This is the front of a benchtop instrument: a low upright face and, above it, a slope at 42° to the bench that carries the keypad. It comes off for service.

Datum is the middle of the sharp outside line where face and slope meet. The face reaches 79 down, the slope 148 up; the cabinet is 230 wide.

- M4 threads behind the slope: x = ±108 at 17 and 104.5 up; x = 0 and ±83 at 139.5 up.
- M4 threads behind the face: x = ±108 at 47 down; x = ±83 at 68 down.
- Keypad, 181 × 99 and 1.3 thick, centred 71 up the slope. It sticks to a carrier plate, 194 × 118, that joins the panel's back, and wants a sealant groove round it.
- Snap-in rocker switch for a 22 × 28 cut-out, centred at x = −73.5, 36 down.

Keys and rocker are pressed with about 6 N. Isopropanol is wiped over it daily. Make 120 a year.

One fold joins the two faces, so the panel is a single piece of 1.5 mm DC01, laser-cut and bent once by 48°. There is no seam at the nose for liquid to enter.

The window is 183 × 100 mm. That leaves a groove of 1 mm at the keypad's sides and 0.5 mm above and below for sealant. The sheet's 1.5 mm also sets the depth: a keypad of 1.3 mm lies 0.2 below the surface, where its edge isn't caught by a cloth.

The carrier is welded on before powder coating, so the coat covers the welds. The rocker's cut-out is 22.2 × 28.2 mm to leave room for the powder.

All eleven screw holes are 5 mm for M4. Their threads lie on both sides of a bend, and the extra play takes up its error; washers cover the holes.

The part in build123d (millimetres):

```python
"""Control panel, as it stands in the cabinet: x to the right, y to the rear, z up from the bench. The brief's datum lies at (0, -225, 93.96)."""

from math import cos, radians, sin, tan
from build123d import *

UP = (0, 0, 1)
RIGHT = (1, 0, 0)
REAR = (0, 1, 0)
FRONT = (0, -1, 0)
STAND = (Align.CENTER, Align.CENTER, Align.MIN)
HANG = (Align.CENTER, Align.CENTER, Align.MAX)
BOTH = (-1, 1)
LOOSE_HOLE = 5  # for M4, across bends
WIDTH = 230
HALF = WIDTH / 2
NOSE = 110
SLOPE = 42
CABINET_H = 178
FOOT_H = 15
SHEET = 1.5  # every inside bend radius is one thickness
FLANGE_HOLE = 11
TOP_Z = FOOT_H + CABINET_H
FRONT_Y = -HALF - NOSE
NOSE_Z = TOP_Z - NOSE * tan(radians(SLOPE))
SLOPE_L = NOSE / cos(radians(SLOPE))
EDGE_SCREW_X, EDGE_SCREW_S, EDGE_SCREW_Z = 108, (17, 104.5), 47
ROW_SCREW_X, ROW_SCREW_S = 83, 139.5
KEYPAD_S = 71
WINDOW_W, WINDOW_H, WINDOW_R = 183, 100, 1
ROCKER_X = -73.5
ROCKER_Z = 58
ROCKER_CUTOUT = (22, 28)


def seat(x, y, z, out=UP):
    return Plane((x, y, z), x_dir=RIGHT if out[2] else Vector(UP).cross(Vector(out)), z_dir=out).location


PANEL = Location((0, FRONT_Y, NOSE_Z), (SLOPE, 0, 0))
ROCKER = seat(ROCKER_X, FRONT_Y, ROCKER_Z, FRONT)
SLOPE_SEATS = [PANEL * Pos(i * ROW_SCREW_X, ROW_SCREW_S) for i in (-1, 0, 1)] + [PANEL * Pos(i * EDGE_SCREW_X, s) for i in BOTH for s in EDGE_SCREW_S]
FRONT_SEATS = [seat(i * EDGE_SCREW_X, FRONT_Y, EDGE_SCREW_Z, FRONT) for i in BOTH]
SILL_SEATS = [seat(i * ROW_SCREW_X, FRONT_Y, FOOT_H + FLANGE_HOLE, FRONT) for i in BOTH]
PANEL_SEATS = SLOPE_SEATS + FRONT_SEATS + SILL_SEATS


def holes(places, d, depth):
    with Locations(*places):
        Cylinder(d / 2, depth, align=HANG, mode=Mode.SUBTRACT)


def flange(corner, way, inward, width, leg, t=SHEET, angle=90):
    """A bend and its leg. corner: the middle of the sharp outside edge; way: how the sheet runs up to it; leg: outside length."""
    setback = 2 * t * tan(radians(angle / 2))
    plane = Plane(Vector(corner) - Vector(way) * setback, x_dir=way, z_dir=Vector(way).cross(Vector(inward)))
    run = Vector(cos(radians(angle)), sin(radians(angle))) * (leg - setback)
    with BuildSketch(plane) as section:
        with BuildLine():
            outer = CenterArc((0, 2 * t), 2 * t, -90, angle)
            inner = CenterArc((0, 2 * t), t, -90, angle)
            Polyline(outer @ 1, outer @ 1 + run, inner @ 1 + run, inner @ 1)
            Line(inner @ 0, outer @ 0)
        make_face()
    extrude(section.sketch, width / 2, both=True)


angle = 90 - SLOPE
with BuildPart() as panel:
    with Locations((0, FRONT_Y + SHEET / 2, FOOT_H)):
        Box(WIDTH, SHEET, NOSE_Z - FOOT_H - 2 * SHEET * tan(radians(angle / 2)), align=STAND)
    flange((0, FRONT_Y, NOSE_Z), UP, REAR, WIDTH, SLOPE_L, angle=angle)
    with BuildSketch(PANEL * Pos(0, KEYPAD_S)):
        RectangleRounded(WINDOW_W, WINDOW_H, WINDOW_R)
    with BuildSketch(ROCKER):
        Rectangle(*[size + 0.2 for size in ROCKER_CUTOUT])  # room for the powder
    extrude(amount=-SHEET, mode=Mode.SUBTRACT)
    holes(PANEL_SEATS, LOOSE_HOLE, SHEET)

result = panel.part
```
